A grapple's fork swings on a fixed 60 mm pin. Each of its two side plates needs a hub that carries a bearing bush and takes grease.

Distances run along the pin, outward from the hub's inner end face.
- Side plate: from 12 to 32 mm, with a hole of 95.4 mm.
- The other jaw's hub ends 2 mm inboard of the datum. The frame's face stands at 50 mm. A 1.5 mm thrust shim of 90 mm diameter runs in each gap.
- Bush, bought: 60 × 65 × 40 mm, with a lip seal at its outer end and a grease hole 8 mm from that end.
- Radial load up to 70 kN, swinging through 82°.
- Both hubs of a fork must line up once the fork is finished.
- Rain, grit and late greasing; the nipple is M6.
- Yearly need: 300.

The two gaps leave 48 mm for the hub, and the side plate's hole sets its outside at 95 mm. It is welded to that plate, so I choose S355, turned from tube.

Welding pulls the two hubs out of line. The 65 mm seats are therefore bored in the finished fork, from each side, with a plug in the first seat to guide the second.

The seat is 40 mm deep and open outward, so the bush goes in from outside with its seal toward the frame. It stops on an 8 mm land bored to 62 mm, which clears the pin by 1 mm all round. Around the bush 15 mm of wall remains, and 70 kN presses on the seat with 70,000 / (65 × 40) = 27 MPa.

The bush's inner end has no seal. In the 2 mm gap to the other jaw's hub the shim leaves 0.5 mm open, and grit would get in there when greasing is late. I therefore close that gap with a bought O-ring of nitrile rubber, 90 × 6 mm, round both hubs. They are 95 mm outside, which stretches it by 5.6%, and it settles between their chamfered edges. It waits on this hub while the jaws are joined, and is then rolled over the gap. Waiting, it takes 6 of the 12 mm between end face and side plate, so the weld there may have a leg of 6 mm at most.

The M6 grease hole sits 40 mm from the inner face. There it meets the bush's own hole and lies outside the side plate. It is drilled after welding.

The model, in CadQuery:

```python
"""Fork hub. Its bush stops on a shoulder, with the grease hole under the nipple.

A bought O-ring of 90 x 6, stretched round both hubs, closes the gap at its inner end.
"""

import cadquery as cq

M6 = (6, 1)
HUB_D = 95
MAIN_BUSH_D = 65
MAIN_BUSH_L = 40
FORK_HUB_L = 48
HUB_LAND_D = 62
GREASE_HOLE = (4, 8)  # a bush's hole, and how far it lies from the sealed end

FORK_HUB_NIPPLE = (HUB_D / 2, 0, FORK_HUB_L - GREASE_HOLE[1])

hub = (
    cq.Workplane("XY")
    .circle(HUB_D / 2)
    .circle(HUB_LAND_D / 2)
    .extrude(FORK_HUB_L)
    .faces(">Z")
    .workplane()
    .circle(MAIN_BUSH_D / 2)
    .cutBlind(-MAIN_BUSH_L)
)
hub = hub.faces(">Z").edges().chamfer(1)
hub = hub.faces("<Z").edges(cq.selectors.RadiusNthSelector(1)).chamfer(1)
hub = hub.faces("<Z").edges(cq.selectors.RadiusNthSelector(0)).chamfer(0.5)

nipple_hole = (
    cq.Workplane("YZ", origin=FORK_HUB_NIPPLE)
    .circle(M6[0] / 2)
    .extrude(-((HUB_D - HUB_LAND_D) / 2 + 0.5))
)

result = hub.cut(nipple_hole)
```
